The last piece of a valve's pilot stack spreads the force of two long screws and lets the pilot's spent air out. Datum: midway between the two screws, on the coil case's end face.

- Coil case end: 24.5 × 31.2 mm, its middle at (0, 0.15) mm.
- Screws: M3 × 50 with 1 mm washers, heads and washers 5.6 mm across, at (-9, -12.5) and (9, 12.5) mm. Below this part they pass 39 mm of stack, then enter a thread 6.5 mm deep and need at least 4.5 mm of it.
- At proof pressure the two screws share 231 N; each is tightened to 0.3 N·m, about 500 N.
- Exhaust: a steel core, 8 mm across, ends 0.3 mm inside the case at (0, 4.5). Air leaves its 1.5 mm bore in short puffs and must reach the open freely.
- The part may not press on the core.
- Continuous coil warmth in 60 °C air; 50,000 a year.

The cap is loaded only under its screw heads, so it is a hollow moulding with two solid corners. Glass-filled PA6 takes the clamping in the coil's warmth: 500 N on the 15.6 mm² under a washer is 32 MPa.

The screw length sets the seats. At 5 mm above the joint, with 1 mm washers and 39 mm of stack, 5 mm of thread engages. The corners are notched down to these seats, so the heads stand only 0.4 mm beyond the cap's 8 mm length.

The outline follows the case's end, 24.5 × 31.2 mm. Sides taper by 4° and part at the rim. The hollow is 4.5 mm deep, with side walls of about 2 mm.

A boss behind the core carries the exhaust hole, 2.4 mm narrowing to 2.0 mm. It ends level with the joint, so the 0.3 mm gap to the core remains and no clamping force reaches it. The hole has more area than the core's 1.5 mm bore.

The part in build123d (millimetres):

```python
"""Pilot cap. The joint with the coil case is at z = 0, and the cap rises from it towards -z."""

from build123d import *

M3_CLEAR = 3.4
BASE_H = 30
VALVE_W = 25
VALVE_H = 32
MID_Z = BASE_H + VALVE_H / 2
SCREW_Y, SCREW_RISE, CORNER_NOTCH = 9, 12.5, 7.5
END_SCREWS = [(a * SCREW_Y, b * SCREW_RISE) for a in (-1, 1) for b in (-1, 1)]
PILOT_SCREWS = [END_SCREWS[0], END_SCREWS[3]]
PILOT_Z = 50.5
PILOT_AT = (0, PILOT_Z - MID_Z)
HOUSING_GAP = 0.3  # left free along the -y side, so the outline's middle lies at y = 0.15
CAP_L = 8
CAP_SEAT = 5
CUT = Mode.SUBTRACT


def turned(*profile):
    """A solid of revolution about z, from (radius, z) corners."""
    with BuildPart() as solid:
        with BuildSketch(Plane.XZ):
            Polygon(*profile, align=None)
        revolve(axis=Axis.Z)
    return solid.part


def corner_notches(screws, inset):
    """The corners round screw heads; inset runs from a screw's axis to the notch's walls."""
    with BuildSketch() as notches:
        with Locations(*[(x + x / abs(x) * 5, y + y / abs(y) * 5) for x, y in screws]):
            RectangleRounded(2 * inset + 10, 2 * inset + 10, 1.5)
    return notches.sketch


def housing_outline(radius, inset=0):
    with BuildSketch() as outline:
        with Locations((0, HOUSING_GAP / 2)):
            RectangleRounded(VALVE_W - 2 * inset, VALVE_H - HOUSING_GAP - 2 * inset, radius)
    return outline.sketch


with BuildPart() as cap:
    with BuildSketch():
        add(housing_outline(0.9, inset=0.25))
    extrude(amount=-CAP_L, taper=4)
    with BuildSketch(Plane.XY.offset(-CAP_SEAT)):
        add(corner_notches(PILOT_SCREWS, CORNER_NOTCH + SCREW_Y - VALVE_W / 2))
    extrude(amount=CAP_SEAT - CAP_L, taper=-2, mode=CUT)
    with BuildSketch():  # hollow
        Rectangle(VALVE_W - 4.5, VALVE_H - 4.5)
        add(corner_notches(PILOT_SCREWS, 3.4), mode=CUT)
        offset(amount=-1)
        offset(amount=1)
    extrude(amount=0.5 - CAP_SEAT, taper=4, mode=CUT)
    with Locations(PILOT_AT):  # boss behind the core, with the pilot exhaust through it
        add(turned((0, 0), (2.8, 0), (3, -CAP_SEAT), (0, -CAP_SEAT)))
        add(turned((0, 0), (1.2, 0), (1, -CAP_L), (0, -CAP_L)), mode=CUT)
    with Locations(*PILOT_SCREWS):
        Hole(M3_CLEAR / 2)

result = cap.part
```
